An operator's screen stands on a small steel shelf in front of a machine post, and this part joins the shelf to the post. The post's face is 80 mm wide with 4 mm corner radii, and has four M5 threaded inserts on a 38 mm square. The shelf is 5 mm thick, with its top 32 mm above the square's centre; it carries the screen 85 mm out from this part, 17 mm left of centre. A 5 mm gusset under the shelf stands just right of centre. Reckon with 300 N downward when someone leans on the screen. Thirty a year, used indoors.

Shelf and gusset are steel and will be welded on, so the foot is a flat S235 plate. It is laser-cut, holes included.

It measures 60 x 64 mm and is 5 mm thick, like the pieces that it is welded to. The width stays on the post's 72 mm flat. Half the height is 32 mm, so the upper edge is level with the shelf's top. Four 5.5 mm holes match the inserts. The upper screws sit 8 mm below the shelf's underside, and the gusset passes between the two columns, so a key reaches all four.

Leaning gives 300 x 90 = 27 N m at the post. The plate tries to tip over its lower edge, and the upper screws, 51 mm above that edge, take about 250 N each. The inserts in the post can hold that. The corners have a 2 mm radius.

CAD program (CadQuery, mm):

```python
"""Shelf foot."""

import cadquery as cq

CLEARANCE = {3: 3.4, 4: 4.5, 5: 5.5, 6: 6.6, 8: 9}

POST_SCREWS = (38, 38)
SHELF_FOOT = (60, 5, 64)

foot = (
    cq.Workplane("XZ")
    .rect(SHELF_FOOT[0], SHELF_FOOT[2])
    .extrude(SHELF_FOOT[1])
    .edges("|Y")
    .fillet(2)
    .faces("<Y")
    .workplane()
    .rect(*POST_SCREWS, forConstruction=True)
    .vertices()
    .hole(CLEARANCE[5])
)

result = foot
```
